At the rear of a floor robot, one part lets the blower's air out and carries two charging contacts. Heights are from the floor, depths from the centre of the body's round end, whose radius is 161.5 mm. The opening is 64 wide, from height 17 to 52, open at the top until the cover closes it. Beside it, 33 to 37 from the middle, upright guides leave a slot between depths 149 and 152. The blower's outlet, 52 wide and from height 20 to 38.5, ends at depth 149.3. The contacts are bronze channels 10 wide, 9 high and 0.5 thick, with 5.2 legs whose ends fold over behind; they sit at heights 26 and 44. They must touch the dock's two flat, springy strips before the body does, up to 10° askew, with about 1 N each. Volume: 80,000 a year.

PC-ABS matches the body around it and is tough enough for bumps at the rear. A 2 mm flange drops into the guides from above, and the cover then traps it, so there are no screws.

The face follows the 161.5 radius. In its middle a bar 9 mm wide stands out to 164, and the contacts wrap over it and reach 164.5. Turned by 10°, they still lead the round end by 1 mm. Four slits, 2 mm wide, take their legs, and the ends fold over behind.

Eight slots of 19 × 5 flank the bar, with about 730 mm² of open area. The part is hollow behind a 2 mm face, so air from the lower outlet can spread to the upper slots. The bar is cored from behind as well, which avoids a thick section and a sink mark.

The hollow's open back reaches up to height 50, but the top of the outlet's roof lies at 41. The outlet is also only 56 wide outside, and the hollow nearly 60. Through the gap of about 60 × 9 mm above the outlet, and one of about 1.8 × 22 mm on each side of it, air would blow back into the body. So the blower's designer is asked for soft foam on the outlet: a strip 64 long, 11 high and 10 deep on its roof, and one 4 thick, 25 high and 10 deep on each of its sides. All three stand 1.5 past the outlet's end. The part's back is flat round the hollow and squeezes them by 1.3, or by 0.8 if the flange sits at the rear of its slot. The upper one is slit from above for the contacts' leads.

The part in build123d (millimetres):

```python
"""Exhaust grille. Its face follows the round end. The contacts wrap over a bar in its middle, and touch the dock's strips first up to 12 degrees askew."""

from build123d import *

SIDES = (1, -1)
WALL = 3
THIN = 2
RIB = 1.8
DRAFT = 0.6
PLAY = 0.3
SINK = 1  # the contacts' slits are cut this far past the inner side of the face
REAR_R = 161.5
BASE_Z = 12
SPLIT_Z = 52
ABOVE = 92
CONTACT_Z = (26, 44)
CONTACT_T = 0.5
SLIT = 2
GRILLE_HALF, GRILLE_Y, GRILLE_Z, GRILLE_SLOTS = 32, (149.5, 164), 17, 4
CONTACT_HALF, CONTACT_W, CONTACT_LEG = 5, 9, 5.2  # the contacts stand 3 proud of the round end
FRONT = Plane.XZ


def rect(x0, x1, y0, y1, radius=0):
    with BuildSketch() as sketch:
        with Locations(((x0 + x1) / 2, (y0 + y1) / 2)):
            Rectangle(abs(x1 - x0), abs(y1 - y0))
        if radius:
            fillet(sketch.vertices(), radius)
    return sketch.sketch


def around(spots, width, height, radius=0):
    return [rect(x - width / 2, x + width / 2, y - height / 2, y + height / 2, radius) for x, y in spots]


def discs(spots, diameter):
    with BuildSketch() as sketch:
        with Locations(*spots):
            Circle(diameter / 2)
    return sketch.sketch


def prisms(sketches, start, end, taper=DRAFT, on=Plane.XY):
    """Each face of the sketches, true to size at start, and narrowing by the taper on its way to end."""
    solids, way = [], on.z_dir * (1 if end > start else -1)
    for face in (f for s in (sketches if isinstance(sketches, list) else [sketches]) for f in s.faces()):
        solid = Solid.extrude(face.moved(on.offset(start).location), way * abs(end - start))
        if taper:
            walls = [f for f in solid.faces() if abs(f.normal_at().dot(way)) < 0.5]
            solid = solid.draft(walls, Plane(on.offset(start).origin, z_dir=way), taper)
        solids.append(solid)
    return solids


def prism(*args, **words):
    return prisms(*args, **words)[0]


def pad(sketches, root, tip, taper=DRAFT, on=Plane.XY):
    add(prisms(sketches, root, tip, taper, on))


def pocket(sketches, mouth, floor, taper=DRAFT, on=Plane.XY):
    add(prisms(sketches, mouth, floor, taper, on), mode=Mode.SUBTRACT)


CENTRE = [(0, 0)]


def grille_plan(inset=0):
    return discs(CENTRE, 2 * (REAR_R - inset))


half, low, high = GRILLE_HALF - 0.2, GRILLE_Z + 0.05, SPLIT_Z - 0.1
pitch, back = (high - low - 5) / GRILLE_SLOTS, GRILLE_Y[1] + CONTACT_T - CONTACT_LEG
with BuildPart() as grille:
    pad(rect(-half, half, low, high, 1), -GRILLE_Y[0], -GRILLE_Y[1], on=FRONT)
    add(prism(grille_plan() + rect(CONTACT_T - CONTACT_HALF, CONTACT_HALF - CONTACT_T, 0, GRILLE_Y[1]), BASE_Z, ABOVE, 0), mode=Mode.INTERSECT)
    pad(rect(-half - 5, half + 5, low + 1, high - 1, 1), -GRILLE_Y[0], -GRILLE_Y[0] - THIN, 0, FRONT)  # foam on the blower's outlet seals against this flat back
    add(prism(rect(THIN - half, half - THIN, low + RIB, high - RIB), -GRILLE_Y[0], -back, on=FRONT) & prism(grille_plan(THIN), BASE_Z, ABOVE, 0), mode=Mode.SUBTRACT)
    pocket(rect(-1.5, 1.5, low + WALL, high - WALL), -back, THIN - GRILLE_Y[1], on=FRONT)
    pocket(around([(s * 18.5, low + 2.5 + pitch * (k + 0.5)) for s in SIDES for k in range(GRILLE_SLOTS)], 19, 5, 2), -GRILLE_Y[1], -GRILLE_Y[0] - THIN, on=FRONT)
    pocket(around([(s * (CONTACT_HALF + 0.1 - SLIT / 2), z) for s in SIDES for z in CONTACT_Z], SLIT, CONTACT_W + 2 * PLAY), -GRILLE_Y[1], SINK - back, on=FRONT)

result = grille.part
```
